- Coarse filter stage of a robot vacuum: it catches fluff that passes a mesh, before the air reaches a pleated paper filter.
- Datum: centre of the filter well's floor; z up, mm.
- Well: 130.6 × 49.6 at z 5.5, corner radius 2.3, narrowing by 0.6° a side toward the floor.
- Mesh: 0.5 thick, on the floor, over four windows of 28.5 × 43.
- Paper filter: its frame, 130 × 49, comes to rest at z 3.4.
- Air flows upward through the whole area.
- The owner tips the well over to shake out dust; the foam must stay in then, yet come out by hand for cleaning.
- Two in each product, so 200,000 a year.

Mesh and paper filter leave 2.9 mm between them. A 3 mm sheet fills that and is squeezed by 0.1 mm, so it cannot flutter.

It must stay put when the well is tipped, with the paper filter removed. I cut it to 131.6 × 50.6 mm, which is 0.5 mm over the well's widest size on every side. The edges press on the walls and hold it by friction. They also close the path round the sheet, and no glue stops the owner from pulling it out.

The outline is a plain rectangle with 2.8 mm corners, so a steel-rule die cuts it from sheet foam in one stroke.

The model, in CadQuery:

```python
"""Filter foam. Here z = 0 is its underside, which lies on the mesh, 0.5 above the well's floor."""

import cadquery as cq

FILTER_L = 130
FILTER_W = 49
FOAM_T = 3

thickness = FOAM_T
grow = 0.8

result = (
    cq.Workplane("XY")
    .box(FILTER_L + 2 * grow, FILTER_W + 2 * grow, thickness, centered=(True, True, False))
    .edges("|Z")
    .fillet(2 + grow)
)
```
